Two AAA cells lie side by side in a toy's battery bay, pointing opposite ways. At one end of the bay, a single piece must join the plus pip of one to the minus spring of the other.

Measure from the bay's floor, along the flat end wall:
- Cell centres are 5.4 mm up and 10.8 mm apart. The door's inner face is at 11 mm.
- The floor is 1.2 mm thick, with two slots against the wall, one under each cell, 3 x 0.25 mm.
- Beside the plus pip stand two ribs, 4.2 mm apart and 7.8 mm high, which keep a reversed cell off.
- The minus spring is 3.6 mm across and gets soldered on. It pushes with up to 5 N.

It carries 0.6 A, and 1.5 A for an instant. No lead is attached. It has to stay put when cells are changed. Indoor use; 100,000 a year.

The piece can stay flat, since the wall backs it and the cell's own spring gives the pressure. So it is blanked from 0.2 mm spring steel strip and nickel-plated against corrosion, with no bends.

Two fingers, 4 mm wide, stand behind the cells. That fits between the ribs with 0.1 mm on each side and still seats the 3.6 mm spring. The strip that joins them is 2 mm wide and runs along the door side, from 8.4 to 10.4 mm above the floor, so it clears the ribs by 0.6 mm and the door by 0.6 mm. Its 0.4 mm² over 10.8 mm is about 5 milliohms, or 8 mV at 1.5 A.

Each finger ends in a 2.9 mm tab for its slot. Barbs widen the tab to 3.4 mm inside the floor's thickness. They slope toward the tip and are square behind, so they go in easily and bite when pulled.

CAD program (CadQuery, mm):

```python
"""Bridge contact. x runs from its edge by the door, 10.4 mm above the bay's floor, down into the floor; y is 0 midway between the cells, and z points from the end wall toward them."""

import cadquery as cq

CELL_PITCH = 10.8
CONTACT_T = 0.2
CONTACT_L = 10.4
CONTACT_W = 4
TAB_W = 3
TAB_L = 3.6
TAB_BARB = 0.25
BRIDGE_W = 2


def contact_outline(middles):
    """A finger with a tab for each cell, whose barbs bite into a slot of the bay's floor; a strip along the mouth joins two fingers."""
    half, w = CONTACT_W / 2, TAB_W / 2 - 0.05
    side = [(BRIDGE_W, half), (CONTACT_L, half), *[(CONTACT_L + x, y) for x, y in ((0, w), (0.25, w), (0.25, w + TAB_BARB), (1.15, w), (TAB_L, w))]]
    finger = [(x, -y) for x, y in side] + side[::-1]
    return [(0, min(middles) - half), *[(x, y + middle) for middle in middles for x, y in finger][1:-1], (0, max(middles) + half)]


middles = [-CELL_PITCH / 2, CELL_PITCH / 2]

result = cq.Workplane("XY").polyline(contact_outline(middles)).close().extrude(CONTACT_T)
```
